A charging dock for a cleaning robot has a head that is set for height on site. Its square legs slide in upright sockets on a steel foot plate, and this part is one of the two sockets that clamp.

Datum: top of the foot plate, on the leg's axis.
- The leg is 32 mm square and slides from 0 to 43 mm above the plate. It needs about 1 mm of play all round after coating.
- Two M6 cap screws, with 10 mm heads, enter from one side at 53 and 158 mm. Their heads must bear on the leg itself.
- The threaded bar inside the leg stands on the foot plate.
- Load: the head's 5 kg, up to 525 mm forward, or 26 N m if one socket takes it all.
- The part is welded to the plate and stands outdoors for years. The plate has a 10 mm drain hole on the leg's axis, for zinc and rain.
- 600 a year.

The leg sets the section. With 1 mm of play round 32 mm the inside is 34 mm, and a 2 mm wall makes a 38 mm square tube. That is S235 steel, which welds to the foot plate and can be galvanised with it.

I saw it 208 mm long, so the upper screw has 50 mm of tube above it. With the leg raised 43 mm there is still 165 mm of overlap. The 26 N m doesn't reach the tube's ends, as the screws' heads have 0.25 mm of play in their 10.5 mm holes and the leg has 1 mm, so the heads bear first. They are 105 mm apart and press on the holes' edges with about 248 N each, or 12 MPa on the 2 mm wall. The tube bends at only 8 MPa.

Each screw position is drilled 6.6 mm through both walls. The outer wall is then opened to 10.5 mm, so the head passes through and clamps the leg. If the heads rested on the post, they would only pull its wall inward across the play.

The part in CadQuery (millimetres):

```python
"""Outer post."""

import cadquery as cq

CLEAR = {3: 3.4, 4: 4.5, 5: 5.5, 6: 6.6}  # clearance holes
BASE_PLATE_T = 4
POST_W, POST_WALL, POST_TOP, POST_SCREW_Z, POST_HEAD_HOLE = 38, 2, 212, (57, 162), 10.5  # the legs have 1 mm of play all round
POST_Z0 = BASE_PLATE_T


def square_tube(width, wall, radius, length):
    return (
        cq.Workplane("XY")
        .rect(width, width)
        .extrude(length)
        .edges("|Z")
        .fillet(radius)
        .faces(">Z")
        .workplane()
        .rect(width - 2 * wall, width - 2 * wall)
        .cutThruAll()
    )


POST_HOLES = [(z - POST_Z0, 0) for z in POST_SCREW_Z]


def make_post(clamped):
    post = square_tube(POST_W, POST_WALL, POST_WALL, POST_TOP - POST_Z0)
    if clamped:
        post = (
            post.copyWorkplane(cq.Workplane("ZX", origin=(0, POST_W / 2, 0)))
            .pushPoints(POST_HOLES)
            .cboreHole(CLEAR[6], POST_HEAD_HOLE, POST_WALL)  # the screws' heads pass this wall and bear on the leg
        )
    return post


result = make_post(True)
```
